The back of a serving robot's torso, which stays on while the chest comes off. Datum: floor under the drive axle's middle; x left, y back, z up.

- Seam with the chest's 3 mm shell, z/half-width/y: 838/78/−80 850/88/−87 866/99/−95 892/109/−101 930/116/−103 975/118/−101 1035/127/−88 1080/145/−64 1120/164/−36 1160/171/−2 1190/162/27 1220/144/52 1255/115/74 1276/78/85 1285/30/90
- Frame faces with M5 threads: y = 10 at x = ±40, z = 888; y = 40 at x = ±72, z = 1113.
- Round shoulder covers about y = 20, z = 1113: radius 31 at x = ±106, 35.5 at ±175, 42 at ±200.
- Stop button: x = 0, z = 888, 22.3 mm hole, head 40 mm across; slapped by hand.
- Hatch, 104 × 160 mm about z = 1005; screws at z = 934 and 1076.
- A screwdriver must reach through at x = ±86, z = 925 and x = ±95, z = 1066.
- Waist cover below, top at z = 848.
- 1,000 a year.

One moulding can hold the button, the hatch and all the screw seats, so this is injection-moulded ABS with a 3 mm wall.

Its skin lies 3.5 mm under the chest's surface. The rim therefore slips behind the chest's 3 mm wall with 0.5 mm to spare, laps it by 2 mm, and hides the seam.

Four wells, 11 mm across, reach in to the frame. Their 2.5 mm floors bear on the metal, so the screws don't bend the shell. The stop button sits in a 46 mm well, which leaves room round its head and takes the slap on a short, stiff floor.

Behind the hatch the opening is 94 × 128 mm; the margin left round it carries the hatch and its two screw bosses. Four holes of about 9 mm let the screwdriver through. The shoulder openings clear their covers by 0.6 mm. They face sideways, so two slides in the tool form them. A field 1.2 mm deep is sunk at each hip.

The model, in CadQuery:

```python
"""Torso back."""

import math
import cadquery as cq

SIDES = (1, -1)  # left, right
SHEET = 3.04
PLATE = 4.76
THICK = 6.35
WALL, REBATE, LEDGE, DRAFT = 3.0, 1.5, 5, 1.5
SEAM = 0.3
CLEAR = {3: 3.4, 4: 4.5, 5: 5.5, 6: 6.6, 8: 9.0}
BOSS_D = 8.4
PILOT_D = 3.3
WELL_D = 11
WELL_WALL = 2
WELL_FLOOR = 2.5
PAN_Z = 17
TORSO = tuple((z, -w, w, *rest) for z, w, *rest in (
    (838, 78, -100, 45, -80, 2.4, 2.4), (850, 88, -122, 46, -87, 2.4, 2.4), (866, 99, -149, 46, -95, 2.6, 2.4),
    (892, 109, -163, 46, -101, 2.9, 2.3), (930, 116, -166, 48, -103, 3.2, 2.3), (975, 118, -157, 60, -101, 3.4, 2.4),
    (1035, 127, -139, 83, -88, 3.3, 2.4), (1080, 145, -125, 98, -64, 3.1, 2.3), (1120, 164, -113, 110, -36, 2.9, 2.1),
    (1160, 171, -98, 120, -2, 2.8, 2.0), (1190, 162, -78, 125, 27, 2.8, 2.1), (1220, 144, -40, 126, 52, 2.8, 2.3),
    (1255, 115, 12, 121, 74, 2.8, 2.4), (1276, 78, 52, 113, 85, 2.6, 2.4), (1285, 30, 76, 104, 90, 2.4, 2.4)))
TORSO_Z, BACK_STEP, LIP = 849, 3.5, 2.5
HIP, HIP_X, HIP_SUNK = ((10, 945), (-30, 941), (-48, 932), (-64, 912), (-72, 880), (-66, 850), (10, 850)), 93, 1.2  # y, z
HATCH = (104, 160)
HATCH_Z = 1005
HATCH_SCREW_Z = (934, 1076)
LOWER_POST = 125.41
UPPER_POST = 75
LOWER_MAST = 605
UPPER_MAST = 242
BEAM_LENGTH = 210
MAST, BEAM = 20, 40
FLOOR_Z = PAN_Z + WALL
FLOOR_TOP = FLOOR_Z + THICK
MIDDLE_Z = FLOOR_TOP + LOWER_POST
MIDDLE_TOP = MIDDLE_Z + SHEET
DECK_Z = MIDDLE_TOP + UPPER_POST
DECK_TOP = DECK_Z + THICK
WAIST_Z = DECK_TOP + LOWER_MAST
WAIST_TOP = WAIST_Z + PLATE
YOKE_Z = WAIST_TOP + UPPER_MAST
YOKE_TOP = YOKE_Z + PLATE
BEAM_Y, BEAM_Z = 20, YOKE_TOP + BEAM / 2
MAST_Y = (-55, 0)
UPPER_X = 40
MAST_BACK = MAST_Y[1] + MAST / 2


def both(*spots):
    """Each spot and its twin on the other side."""
    return [(side * x, *rest) for x, *rest in spots for side in SIDES]


BEAM_SCREWS = both((72, BEAM_Y))
STOP_Z, STOP_Y, STOP_HOLE = 888, 35, 22.3  # IEC 60947-5-1 panel hole
CHEST_BOSSES = both((86, 925))
YOKE_BOSSES = both((95, 1066))
ACCESS_D = 9
BACK = (0, 1, 0)


def pairwise(values):
    return zip(values, values[1:])


def running(steps):
    """The running total of the steps, from 0."""
    run = [0]
    for step in steps:
        run.append(run[-1] + step)
    return run


def bisect(keys, key):
    """The place in the rising keys just after the last that is not above the key."""
    low, high = 0, len(keys)
    while low < high:
        middle = (low + high) // 2
        if key < keys[middle]:
            high = middle
        else:
            low = middle + 1
    return low


def between(keys, values, key):
    k = min(max(bisect(keys, key), 1), len(keys) - 1)
    return values[k - 1] + (values[k] - values[k - 1]) * (key - keys[k - 1]) / (keys[k] - keys[k - 1])


def section(z, x0, x1, front, back, mid, n_front, n_back, draft=0.0):
    """The outline at height z: two superellipses that meet at y = mid and lean in from there by the draft."""
    x, half, edges = (x0 + x1) / 2, (x1 - x0) / 2, []
    for deep, power in ((front - mid, n_front), (back - mid, n_back)):
        lean = min(math.tan(math.radians(draft)) * abs(deep), 0.6 * half)
        turns = [k * math.pi / 200 for k in range(201)]
        rise = [math.sin(t) ** (2 / power) if 0 < k < 200 else 0 for k, t in enumerate(turns)]
        fine = [complex(x + (half - lean * r) * math.copysign(abs(math.cos(t)) ** (2 / power), math.cos(t)), mid + deep * r) for t, r in zip(turns, rise)]
        run = running(abs(b - a) for a, b in pairwise(fine))
        points = [between(run, fine, run[-1] * k / 14) for k in range(15)]
        ways = [cq.Vector(-lean, way * deep, 0).normalized() * (run[-1] / 14) for way in SIDES]
        edges.append(cq.Edge.makeSpline([cq.Vector(p.real, p.imag, z) for p in points], tangents=ways, parameters=list(range(15)), scale=False))
    return cq.Wire.assembleEdges(edges)


def faired(rows):
    """Many rows at even steps, on curves that pass through the given ones and never overshoot them."""
    steps = [math.hypot(b[0] - a[0], max(abs(v - u) for u, v in zip(a[1:5], b[1:5]))) for a, b in pairwise(rows)]
    rates = [[(v - u) / h for u, v in zip(a, b)] for (a, b), h in zip(pairwise(rows), steps)]
    slopes = [rates[0], *([2 * p * q / (p + q) if p * q > 0 else 0 for p, q in zip(a, b)] for a, b in pairwise(rates)), rates[-1]]
    run, out = running(steps), []
    for s in (run[-1] * i / 400 for i in range(400)):
        k = bisect(run, s) - 1
        t, h = (s - run[k]) / steps[k], steps[k]
        out.append([(1 + 2 * t) * (1 - t) ** 2 * a + t * (1 - t) ** 2 * h * p + t * t * (3 - 2 * t) * b + t * t * (t - 1) * h * q
                    for a, b, p, q in zip(rows[k], rows[k + 1], slopes[k], slopes[k + 1])])
    return [*out, rows[-1]]


FAIRED = faired(TORSO)


def profile(column, shift):
    line = [complex(r[0], r[column]) for r in FAIRED]
    moved = [(a + b) / 2 + 1j * shift * (b - a) / abs(b - a) for a, b in pairwise(line)]
    return [p.real for p in moved], [p.imag for p in moved]


def row_at(z, depth=0.0):
    """The row at height z of the surface that lies so deep under the skin."""
    return [z, *(between(*profile(i, shift), z) for i, shift in enumerate((depth, -depth, depth, -depth, 0, 0, 0), 1))]


def body(depth=0.0):
    """The solid that lies so deep under the skin."""
    first, last = TORSO[0][0], TORSO[-1][0]
    heights = [r[0] for r in FAIRED]
    picked = [between(range(len(heights)), heights, (len(heights) - 1) * k / 29) for k in range(30)]
    sections = [section(*row_at(between((first, last), (first + depth, last - depth), z), depth), DRAFT) for z in picked]
    return cq.Workplane(obj=cq.Solid.makeLoft(sections))


def hip(side):
    """A smooth closed outline through the hip's points, drawn outward along x."""
    points = [cq.Vector(side * HIP_X, y, z) for y, z in HIP]
    way = ((points[1] - points[0]).normalized() + (points[0] - points[-1]).normalized()).normalized()
    loop = cq.Edge.makeSpline([*points, points[0]], tangents=[way, way], scale=False)
    outline = cq.Wire.assembleEdges([loop.trim(loop.paramAt(k / 5), loop.paramAt((k + 1) / 5)) for k in range(5)])
    return cq.Workplane(obj=cq.Solid.extrudeLinear(outline, [], cq.Vector(side * (130 - HIP_X), 0, 0)))


def oblong(width, height, radius):
    """A rounded block through the back, centred on the hatch."""
    return cq.Workplane("XZ", origin=(0, 0, HATCH_Z)).rect(width, height).extrude(-200).edges("|Y").fillet(radius)


def rod(d, start, length, draft=0.0):
    if draft:
        return cq.Solid.makeCone(d / 2, d / 2 + length * math.tan(math.radians(draft)), length, cq.Vector(*start), cq.Vector(*BACK))
    return cq.Solid.makeCylinder(d / 2, length, cq.Vector(*start), cq.Vector(*BACK))


def boss(x, y, z):
    """A screw boss whose face lies at y and whose root is in the wall behind."""
    return rod(BOSS_D, (x, y, z), 45, 0.6).cut(rod(PILOT_D, (x, y, z), 45, -0.6))


def well(x, y, z, screw=4, d=WELL_D):
    """A screw well whose floor bears at y: its wall, and the room for the screw and the driver."""
    room = rod(d, (x, y + WELL_FLOOR, z), 80, 1).fuse(rod(CLEAR.get(screw, screw), (x, y - 1, z), 5))
    return rod(d + 2 * WELL_WALL, (x, y, z), 80, 1), room


def torso_parting(shift):
    """All that lies past the seam between chest and back, for the back half."""
    rim = [(row_at(z)[5] + shift, z) for z in range(830, 1310, 15)]
    top = rim[-1][1] + 200
    return (
        cq.Workplane("YZ", origin=(-400, 0, 0))
        .spline(rim)
        .lineTo(rim[-1][0], top)
        .lineTo(-600, top)
        .lineTo(-600, 600)
        .lineTo(rim[0][0], rim[0][1] - 230)
        .close()
        .extrude(800)
    )


def shoulder_cone(side=1, grow=0.0, end=95):
    """The outer body of a shoulder cover, from the end of the beam outward."""
    stub = cq.Plane(origin=(side * BEAM_LENGTH / 2, BEAM_Y, BEAM_Z), xDir=(side, 0, 0), normal=(0, 0, 1))
    return (
        cq.Workplane(stub)
        .spline([(1, 31 + grow), (45, 32.5 + grow), (70, 35.5 + grow), (end, 42 + grow)])
        .lineTo(end, 0)
        .lineTo(1, 0)
        .close()
        .revolve(360, (0, 0, 0), (1, 0, 0))
    )


def hatch_seat(z):
    return row_at(z, BACK_STEP)[4]


def torso_back():
    """It stays on with the arms: four holes let a driver reach the screws of the front shell."""
    wells = [*(well(x, MAST_BACK, STOP_Z, 5) for x in (UPPER_X, -UPPER_X)),
             *(well(x, BEAM_Y + BEAM / 2, BEAM_Z, 5) for x, _ in BEAM_SCREWS),
             well(0, STOP_Y - WELL_FLOOR, STOP_Z, STOP_HOLE, 46)]
    bosses = [*(wall for wall, _ in wells), *(boss(0, hatch_seat(z) - 13, z) for z in HATCH_SCREW_Z)]
    cuts = [*(room for _, room in wells),
            oblong(HATCH[0] + 2 * SEAM, HATCH[1] + 2 * SEAM, 12).cut(body(BACK_STEP + REBATE)),
            *(hip(s).cut(body(BACK_STEP + HIP_SUNK)) for s in SIDES),
            *(rod(CLEAR[4], (0, hatch_seat(z) - 4.5, z), 10, 1) for z in HATCH_SCREW_Z),
            *(shoulder_cone(s, 0.6) for s in SIDES)]

    hollow = (
        body(BACK_STEP + WALL)
        .union(cq.Workplane("XY").box(1800, 1800, TORSO_Z, centered=(True, True, False)))
        .union(oblong(HATCH[0] - 2 * LEDGE, HATCH[1] - 32, 8))
    )
    for x, z in (*CHEST_BOSSES, *YOKE_BOSSES):
        hollow = hollow.union(rod(ACCESS_D + 1, (x, -30, z), 110, -0.5))
    hollow = hollow.union(torso_parting(-LIP))
    for feature in bosses:
        hollow = hollow.cut(feature)

    part = body(BACK_STEP).cut(hollow)
    for feature in cuts:
        part = part.cut(feature)
    return part


result = torso_back()
```
